A palletizing robot stands on a steel pedestal. This part carries the robot from the floor plate up to the top plate.

- The plates are 680 mm apart, face to face. The floor plate is 8 mm thick and the top plate 12 mm.
- The robot's vertical axis is the datum. Four M12 screws come through the top plate at ±117.5 mm in both directions, and their holes must stay free.
- A thin casing surrounds the part, at least 210 mm from the axis on every side.
- Load: tilting moment up to 1400 N m, twist up to 1210 N m, and about 90 kg of weight.
- The robot reaches 1854 mm. This part's bending should move the tool by less than 0.5 mm at that moment.
- Dry indoor use. 1,000 a year.

Stiffness decides here, not strength. A square tube resists bending in both directions and twist as well, and it needs only two square cuts. I choose 200 x 200 x 6 mm in S235, sawn to 680 mm, which welds readily to both plates.

Its section modulus is about 283,000 mm³, so 1400 N m gives 5 MPa. The top tilts by 1.4e6 x 680 / (210,000 x 28.3e6) = 0.00016 rad, or 0.3 mm at the tool. A 100 mm tube with the same wall would move it about 2.7 mm.

A 250 mm tube would be stiffer still, but its wall would lie from 119 to 125 mm off the axis, in the way of the M12 holes. At 200 mm the outer face stays 17.5 mm inside the screws' centres.

The model, in build123d:

```python
"""Pedestal column."""

from build123d import *

STAND_HEIGHT = 700
STAND_TOP = 12
STAND_FLOOR = 8
COLUMN, COLUMN_WALL = 200, 6
SHELL_HEIGHT = STAND_HEIGHT - STAND_TOP - STAND_FLOOR

with BuildPart() as part:
    with BuildSketch():
        RectangleRounded(COLUMN, COLUMN, 2 * COLUMN_WALL)
        RectangleRounded(COLUMN - 2 * COLUMN_WALL, COLUMN - 2 * COLUMN_WALL, COLUMN_WALL, mode=Mode.SUBTRACT)
    extrude(amount=SHELL_HEIGHT)

result = part.part
```
